- Job: lead used cutting water from the floor of a dicing saw's chamber into a flexible drain hose. The water runs by gravity.
- Datum: underside of the chamber's floor, 1.5 mm stainless sheet with a 29 mm drain hole.
- Hose: 32 mm bore, pushed on from below. Its end stops 8 mm under the datum, clear of the joint.
- Hose clip: 9 mm wide, 15 to 24 mm under the datum.
- Flow: about 4 L/min of deionised water with silicon dust, which must not settle at the joint.
- Loads: the hose's weight, and a hand pushing it on.
- The drives lie below, so the joint to the floor must not leak.
- Quantity: 150 a year.

The hose sets the outside at 32 mm and the floor's hole sets the bore at 29 mm. Tube of 32 x 1.5 mm has both sizes, so I only saw it to length and deburr it. Its wall is as thick as the floor, which suits the weld between them.

Stainless 304 matches the floor and stands up to deionised water. The tube butts against the underside, in line with the hole, and is welded all round. With equal bores there is no ledge where silicon could settle.

The bore has an area of 660 mm². Even if it ran full, 4 L/min would move at only 66,700/660 = 100 mm/s, so gravity is enough.

The stub is 32 mm long. The hose grips its last 24 mm, and the tube goes 8 mm past the clip, so the clip can't slip off over the end. The first 8 mm stay bare for the weld. The outside is plain, since the clip holds the hose.

The part in build123d (millimetres):

```python
"""Drain stub."""

from build123d import *

SHEET = 1.5
DRAIN_D = 32


def outline(plane, corners):
    """A polygon; a corner's third number is its radius or, if negative, its chamfer."""
    with BuildSketch(plane) as sketch:
        Polygon(*[corner[:2] for corner in corners], align=None)
        for u, v, size in (corner for corner in corners if len(corner) > 2 and corner[2]):
            (fillet if size > 0 else chamfer)(sketch.vertices().sort_by_distance((u, v, 0))[0], abs(size))
    return sketch.sketch


def oblong(us, vs, radius=0):
    return [(us[0], vs[0], radius), (us[1], vs[0], radius), (us[1], vs[1], radius), (us[0], vs[1], radius)]


def turned(axis, profile, mode=Mode.ADD):
    """Revolves corners (radius, place along the axis) about Y or Z."""
    revolve(outline(Plane.XY if axis == "Y" else Plane.XZ, profile), Axis.Y if axis == "Y" else Axis.Z, mode=mode)


def sleeve(axis, bore, d, span, mode=Mode.ADD, edge=0):
    turned(axis, oblong((bore / 2, d / 2), span, -edge), mode)


with BuildPart() as part:
    sleeve("Z", DRAIN_D - 2 * SHEET, DRAIN_D, (-32, 0))

result = part.part
```
